An upright jack shaft in a belt drive runs in two 626 bearings, stacked in a bore from above. We need the part that keeps their outer rings from climbing out of that bore.

Measure from the shaft's axis and from the floor of the well above the bearings:
- The upper bearing, 19 mm outside, ends flush with the floor. Its inner ring, 10.2 mm across, turns at up to 3,000 rpm.
- The floor has two M3 threads, 13 mm either side of the axis.
- The well is 40 mm in diameter.
- A coupling, 19 mm across, turns 3 mm above the floor.

The belt pulls sideways, and a lip under the lower bearing carries the shaft's weight. Upward there is only a tug when the motor is drawn out of the coupling. The air is clean, at 23 °C. We build 150 a year.

Only the outer ring may be touched, and there are 3 mm under the coupling. A flat ring does this, laser-cut from 1.5 mm stainless 304. That needs no tooling at 150 a year and leaves 1.5 mm of air below the coupling.

The 16 mm bore reaches 1.5 mm in over the outer ring and stays 2.9 mm clear of the turning inner ring all round. The outside is 38 mm, so the disc drops into the 40 mm well with 1 mm to spare all round and keeps 4.3 mm of metal outside its screw holes.

Two M3 button-head screws in 3.4 mm holes hold it. Their heads end 3.15 mm above the floor, slightly higher than the coupling's underside, but they pass 0.65 mm outside its rim.

CAD program (build123d, mm):

```python
"""Bearing retainer."""

import math
from typing import NamedTuple
from build123d import *

UP, DOWN, LEFT, RIGHT, FRONT, BACK = (0, 0, 1), (0, 0, -1), (-1, 0, 0), (1, 0, 0), (0, -1, 0), (0, 1, 0)
SIDES = (-1, 1)
ON = (Align.CENTER, Align.CENTER, Align.MIN)
CLEARANCE = {3: 3.4, 4: 4.5, 5: 5.5, 6: 6.6}
COUNTERBORE = {3: 6.5, 4: 8, 5: 10, 6: 11}
WASHER = {3: (7, 3.2, 0.5), 4: (9, 4.3, 0.8), 5: (10, 5.3, 1)}  # ISO 7089: outside, bore, thickness
toothed_t = 0.4
stroke = 260
thin_sheet, sheet = 1, 1.5
base_w, base_t = 205, 12
prong_out = 57
column_y = 71
column_t = 15
column_top = 435
column_back = column_y + column_t
ear_z = 406
column_rib_x, column_rib_t, column_rib_d = 64, 12, 54
column_side, rear_y = column_rib_x + column_rib_t / 2, column_back + column_rib_d
top_plate_t = 12
top_plate_float = 0.8  # each way on its screws, to set the ball screw parallel to the rails
column_mid = column_y + column_t / 2
column_screw_x, column_screw_ys, column_screw_zs = 38, (100, 128), range(40, 401, 120)
top_screw_x, top_screw_y = 45, 120
rail_x, block_holes = 77.5, 20
rail_l = 420
rail_z = 14
rail_end = 10
rail_pitch = 25
rail_grip = 3.5
shoulder = 2
rail_y = column_y + shoulder
block_zs = (315, 395)
axis_y = 105
housing_z = 66
housing_h = 21
shim_t = 0.5  # in front of the housing; picked from 0.3 to 0.8 at assembly, to bring the screw's foot under the nut
housing_front = column_back + shim_t
housing_d = 2 * (axis_y - housing_front)
housing_screw_x = 24
housing_grip = 24
cap_t = 4
cap_circle = 29
cap_gap = 0.7  # under the flange, so that the spigot clamps two outer rings that are each 0.25 under size
nut_z = 376
flange_t = 10
flange_circle = 32
nut_bracket_screw_x, nut_bracket_screw_zs = 15, (386, 402)
brake_h = 14
brake_circle = 42
brake_z = column_top + top_plate_t
dust_cap_h = 25
dust_cap_circle = 58
motor_y = 18
stand_w = 78
stand_d = 46
stand_top = 116
motor_plate_t = 5
leg_t = 8
foot_t = 6
leg_x, motor_plate_z = (stand_w - leg_t) / 2, stand_top - motor_plate_t
foot_screw_x, stand_screw_y = 44, 16.5
stand_front = motor_y - stand_d / 2
stand_cover_zs = (34, 100)
liner_screw_x = 76
liner_screw_ys = (14, 32)
neck_h = 11
motor_z = stand_top + neck_h
motor_circle = 22
shaft_block_screw_y = 14
shaft_block_screw_z = 70
well_z = 83
jack_lip_bore = 16
retainer_d, retainer_screw_x = 38, 13
frame_w, frame_t, frame_y, frame_top = 190, 15, 45, 765
frame_back, frame_mid = frame_y + frame_t, frame_y + frame_t / 2
frame_rib_screw_zs = range(355, 736, 95)
shield_x = 67.5
shield_zs = (432, 565, 698)
flag_z = 338
flag_h = 28
flag_screw_zs = (368, 392)
sub_plate_screw_xs = (69, 87)
sub_plate_screw_y = 30
level_r = 114
level_angles = (270, 30, 150)
level_l = 35
level_head = 6.4
pull_sunk = 5  # a pull screw inside each levelling screw draws the platform onto it
seat_floor = 2
platform_t = 8
platform_z = 790
platform_top = platform_z + platform_t
apron_screw_x, apron_screw_ys = 98, (0, 92)
guide_h = 10
h_bar_w = 5
groove_play = 0.05
groove_adjust, guide_adjust = 0.5, 0.75  # each way
guide_front_screw, guide_rear_screw, guide_front_grip = (79, -12), (80, 12), 5
groove_w = h_bar_w + groove_play
centre_screw_x, centre_screw_y, centre_grip = 18, 6, 3.5  # y: from the groove's flank
centre_recess = 1.5
button_x = 35
holder_h = 23
holder_screw_y = 13
sensor_t = 7
sensor_holes = 19
sensor_hole_y = 11.5
beam_x, beam_y = (frame_w + sheet) / 2, 94
limit_trip = 1.5  # the limits trip this far beyond the stroke
home_z, bottom_z = flag_z + flag_h, flag_z - stroke
travel_beams = [(-1, home_z, 0), (1, home_z, limit_trip), (1, bottom_z, -limit_trip)]  # side, height, setting: home, upper limit, lower limit
ledge_t = 5
ledge_screws = (12.5, 20.5)
bar_x = 147
bar_y = 127.5
bar_w = 20
bar_z1 = 762
standoff_zs = (319, 399)
top_block_h = 43
top_block_screw_y = 6
ear_screw_y = 79
skirt_screw_ys, skirt_screw_z = (36, ear_screw_y), 7
rear_cover_zs = (40, 230, 420)
bracket_w = 2 * (prong_out + sheet)
bracket_y = -22
opening_zs = ((33, 93), (115, 187))
bracket_screw_ys = (-14, -3)
amplifier_z = 222.5
amplifier_holes = (-2, 16)
post_y = -14
post_z = 120
post_l = 31.5
post_end = bracket_w / 2 + post_l
p_clip_t = 2
lug_x = -60
lug_y = 26
lug_t = 0.8
table_lug_x, table_lug_y = 8, 146
small_ferrite_d = 19
case_rounding = 0.4
front_ferrite_y = -122
tie_ear_y = 9
tie_ear_t = 2
board_t = 1.6
board_holes = 90
guard_t = 2
pillar_l = 15
board_z = 15  # the height of its feet
board_x, board_reach, board_turn = 4, 55, 39  # reach: from the sill that it lies on to its middle
board_top = board_z + board_t
guard_z = board_top + pillar_l
board_earth = (17, -14)
retainer_at = Pos(0, motor_y, well_z)
centre_bars_at = [Pos(0, axis_y + s * groove_w / 2, platform_top) * Rot(Z=90 - 90 * s) for s in SIDES]
earth_at = Pos(lug_x, lug_y, base_t) * Rot(Z=-90)
table_earth_at = Pos(table_lug_x, table_lug_y, platform_z) * Rot(X=180)
bracket_tie_at = Pos(-bracket_w / 2, post_y + tie_ear_y, post_z) * Rot(Y=-90)
bracket_nut_at = bracket_tie_at * Pos(0, -tie_ear_y, -sheet) * Rot(X=180)
sill_z, case_r = opening_zs[0][0], case_rounding * small_ferrite_d
board_run, board_rise = bracket_y - (front_ferrite_y - small_ferrite_d / 2 + case_r), sill_z - (small_ferrite_d - case_r)
board_lean = math.degrees(math.atan2(board_rise, board_run) - math.asin(case_r / math.hypot(board_run, board_rise)))
board_at = Pos(board_x, bracket_y, sill_z) * Rot(X=board_lean) * Pos(0, -board_reach, -board_z) * Rot(Z=board_turn)
board_earth_at = board_at * Pos(*board_earth, board_z) * Rot(X=180)
board_nut_at = board_earth_at * Pos(Z=2 * lug_t + toothed_t)


def facing(point, way):
    """A place whose z axis points along way."""
    return Location(Plane(origin=point, z_dir=way))


def circle_of(y, z, diameter, angles):
    return [(diameter / 2 * math.cos(math.radians(a)), y + diameter / 2 * math.sin(math.radians(a)), z) for a in angles]


def row(way, points):
    return [facing(p, way) for p in points]


def pairs(way, points):
    """Each point and its mirror image across x = 0, the left ones first."""
    return [facing((s * x, y, z), (s * way[0], way[1], way[2])) for s in SIDES for x, y, z in points]


class Screws(NamedTuple):
    """A screwed joint. The places lie on the tapped face and point toward the heads; grip lies under a head, sunk is its counterbore.
    With adjust, the holes let the piece be set so far each way."""
    standard: str
    m: int
    length: int
    places: list
    grip: float
    sunk: float = 0
    adjust: float = 0

    @property
    def clearance(self):
        return self.m + 2 * self.adjust if self.adjust else CLEARANCE[self.m]

    @property
    def heads(self):
        return [place * Pos(Z=self.grip) for place in self.places]


CAP, BUTTON = "ISO4762", "ISO7380"
DIAGONALS = (45, 135, 225, 315)
rail_holes = range(rail_end, rail_l, rail_pitch)
block_pattern = [(u * block_holes / 2, v * block_holes / 2) for u in SIDES for v in SIDES]
board_pattern = [(u * board_holes / 2, v * board_holes / 2) for u in SIDES for v in SIDES]
travel_sensors_at = [Pos(s * beam_x, beam_y, z + setting - sensor_t / 2) for s, z, setting in travel_beams]
seats_at = [Pos(p) for p in circle_of(axis_y, platform_z, 2 * level_r, level_angles)]
post_at = Pos(bracket_w / 2, post_y, post_z) * Rot(Y=90)
screws = {
    "Column screw": Screws(CAP, 5, 16, pairs(DOWN, [(column_screw_x, column_mid, base_t), *[(column_rib_x, y, base_t) for y in (column_mid, *column_screw_ys)]]), 6, 6),
    "Column rib screw": Screws(CAP, 5, 20, pairs(FRONT, [(column_rib_x, column_back, z) for z in column_screw_zs]), 9, 6),
    "Top plate screw": Screws(CAP, 5, 25, pairs(UP, [(top_screw_x, column_mid, column_top), (column_rib_x, top_screw_y, column_top)]),
                              top_plate_t + WASHER[5][2], adjust=top_plate_float),
    "Rail screw": Screws(CAP, 3, 10, pairs(FRONT, [(rail_x, rail_y, rail_z + z) for z in rail_holes]), rail_grip),
    "Housing screw": Screws(CAP, 6, 35, pairs(BACK, [(housing_screw_x, column_back, housing_z + housing_h / 2)]), housing_grip, shim_t + housing_d - housing_grip),
    "Cap screw": Screws(CAP, 3, 10, row(UP, circle_of(axis_y, housing_z + housing_h, cap_circle, DIAGONALS)), cap_gap + cap_t),
    "Dust cap screw": Screws(CAP, 3, 30, row(UP, circle_of(axis_y, brake_z, dust_cap_circle, DIAGONALS)), dust_cap_h),
    "Ball nut screw": Screws(CAP, 4, 20, row(DOWN, circle_of(axis_y, nut_z, flange_circle, (30, 150, 210, 330))), flange_t),
    "Brake screw": Screws(CAP, 3, 20, row(UP, circle_of(axis_y, brake_z, brake_circle, (30, 150, 270))), brake_h),
    "Foot screw": Screws(CAP, 4, 16, pairs(UP, [(foot_screw_x, motor_y + s * stand_screw_y, base_t) for s in SIDES]), foot_t + WASHER[4][2]),
    "Shaft block screw": Screws(CAP, 4, 12, pairs(RIGHT, [(leg_x - leg_t / 2, motor_y + s * shaft_block_screw_y, shaft_block_screw_z) for s in SIDES]), 3.5, 4.5),
    "Retainer screw": Screws(BUTTON, 3, 8, pairs(UP, [(retainer_screw_x, motor_y, well_z)]), sheet),
    "Motor plate screw": Screws(CAP, 3, 10, pairs(UP, [(leg_x, motor_y + s * stand_screw_y, motor_plate_z) for s in SIDES]), motor_plate_t + WASHER[3][2]),
    "Motor screw": Screws(CAP, 3, 20, row(DOWN, circle_of(motor_y, motor_z, motor_circle, DIAGONALS)), neck_h + motor_plate_t),
    "Stand cover screw": Screws(BUTTON, 3, 6, pairs(FRONT, [(leg_x, stand_front, z) for z in stand_cover_zs]), thin_sheet),
    "Liner screw": Screws(BUTTON, 3, 8, pairs(UP, [(liner_screw_x, y, base_t) for y in liner_screw_ys]), thin_sheet),
    "Guide block screw": Screws(CAP, 3, 14, pairs(FRONT, [(rail_x + u, frame_back, z + v) for z in block_zs for u, v in block_pattern]), 11, 4),
    "Nut bracket screw": Screws(CAP, 4, 20, pairs(FRONT, [(nut_bracket_screw_x, frame_back, z) for z in nut_bracket_screw_zs]), 10.5, 4.5),
    "Frame rib screw": Screws(CAP, 4, 20, pairs(BACK, [(rail_x, frame_y, z) for z in frame_rib_screw_zs]), 10.5, 4.5),
    "Shield screw": Screws(BUTTON, 3, 8, pairs(BACK, [(shield_x, frame_back, z) for z in shield_zs]), thin_sheet),
    "Flag screw": Screws(CAP, 4, 8, pairs(RIGHT, [(frame_w / 2, frame_mid, z) for z in flag_screw_zs]), sheet),
    "Sub-plate screw": Screws(CAP, 5, 16, pairs(UP, [*[(x, frame_mid, frame_top) for x in sub_plate_screw_xs], (rail_x, sub_plate_screw_y, frame_top)]), 6, 6),
    "Pull screw": Screws(CAP, 4, 45, row(DOWN, [at.position for at in seats_at]), seat_floor + level_l + level_head - pull_sunk, pull_sunk),
    "Apron screw": Screws(BUTTON, 4, 8, pairs(DOWN, [(apron_screw_x, y, platform_z) for y in apron_screw_ys]), thin_sheet),
    "Guide front screw": Screws(CAP, 4, 12, pairs(UP, [(*guide_front_screw, platform_top)]), guide_front_grip + WASHER[4][2], adjust=guide_adjust),
    "Guide rear screw": Screws(BUTTON, 4, 18, pairs(UP, [(*guide_rear_screw, platform_top)]), guide_h + WASHER[4][2], adjust=guide_adjust),
    "Centre bar screw": Screws(BUTTON, 3, 12, [at * Pos(s * centre_screw_x, centre_screw_y, -centre_recess) for at in centre_bars_at for s in SIDES],
                               centre_recess + centre_grip + WASHER[3][2], adjust=groove_adjust),
    "Holder screw": Screws(CAP, 3, 20, row(DOWN, [(button_x + s * sensor_holes / 2, axis_y - holder_screw_y, platform_z) for s in SIDES]), 14, holder_h - 14),
    "Presence sensor screw": Screws(CAP, 3, 12, row(DOWN, [(button_x + s * sensor_holes / 2, axis_y + sensor_hole_y, platform_z - holder_h) for s in SIDES]), sensor_t),
    "Travel sensor screw": Screws(CAP, 3, 12, [at * Pos(s * sensor_holes / 2, sensor_hole_y) for at in travel_sensors_at for s in SIDES], sensor_t),
    "Sensor bracket screw": Screws(CAP, 3, 12, [facing((s * column_side, beam_y + sensor_hole_y, z - sensor_t / 2 - drop), (s, 0, 0))
                                                for s, z, _ in travel_beams for drop in ledge_screws], ledge_t),
    "Side bar screw": Screws(CAP, 6, 25, pairs(RIGHT, [(bar_x - bar_w / 2, bar_y, z) for z in standoff_zs]), 13, 7),
    "Top block screw": Screws(CAP, 4, 40, pairs(UP, [(bar_x, bar_y + s * top_block_screw_y, bar_z1) for s in SIDES]), 30, top_block_h - 30),
    "Front cover screw": Screws(BUTTON, 3, 8, pairs(RIGHT, [(base_w / 2, ear_screw_y, ear_z), *[(base_w / 2, y, skirt_screw_z) for y in skirt_screw_ys]]), sheet),
    "Rear cover screw": Screws(BUTTON, 3, 6, pairs(BACK, [(column_rib_x, rear_y, z) for z in rear_cover_zs]), thin_sheet),
    "Board bracket screw": Screws(CAP, 3, 8, pairs(RIGHT, [(prong_out, y, base_t / 2) for y in bracket_screw_ys]), sheet),
    "Amplifier screw": Screws(BUTTON, 3, 8, row(BACK, [(x, bracket_y, amplifier_z) for x in amplifier_holes]), sheet),
    "Cord post screw": Screws(BUTTON, 3, 8, row(LEFT, [post_at.position]), sheet),
    "Cord clip screw": Screws(BUTTON, 3, 8, row(RIGHT, [(post_end, post_y, post_z)]), p_clip_t),
    "Bracket tie screw": Screws(BUTTON, 3, 8, [bracket_nut_at * Rot(X=180)], sheet + tie_ear_t),
    "Earth screw": Screws(CAP, 3, 8, [earth_at], toothed_t + lug_t),  # its seat and thread are masked in anodising
    "Table earth screw": Screws(CAP, 3, 8, [table_earth_at], toothed_t + lug_t),  # masked likewise
    "Board earth screw": Screws(BUTTON, 3, 8, [board_nut_at * Rot(X=180)], board_t + 2 * lug_t + toothed_t),
    "Board screw": Screws(BUTTON, 3, 6, [board_at * Pos(x, y) * Rot(X=180) for x, y in board_pattern], 0),  # kept in its feet while the board is off the bracket
    "Guard screw": Screws(BUTTON, 3, 6, [board_at * Pos(x, y, guard_z) for x, y in board_pattern], guard_t),
}


def rod(diameter, z0, z1, mode=Mode.ADD):
    with Locations((0, 0, z0)):
        Cylinder(diameter / 2, z1 - z0, align=ON, mode=mode)


def bore(diameter, z0, z1):
    rod(diameter, z0, z1, Mode.SUBTRACT)


def clear_holes(at, *joints):
    """The clearance holes and counterbores of those joints, in a piece that stands at at."""
    for joint in map(screws.get, joints):
        with Locations([at.inverse() * place for place in joint.places]):
            bore(joint.clearance, 0, joint.grip)
            if joint.sunk:
                bore(COUNTERBORE[joint.m], joint.grip, joint.grip + joint.sunk)


with BuildPart() as part:
    with BuildSketch():
        Circle(retainer_d / 2)
        Circle(jack_lip_bore / 2, mode=Mode.SUBTRACT)
    extrude(amount=sheet)
    clear_holes(retainer_at, "Retainer screw")

result = part.part
```
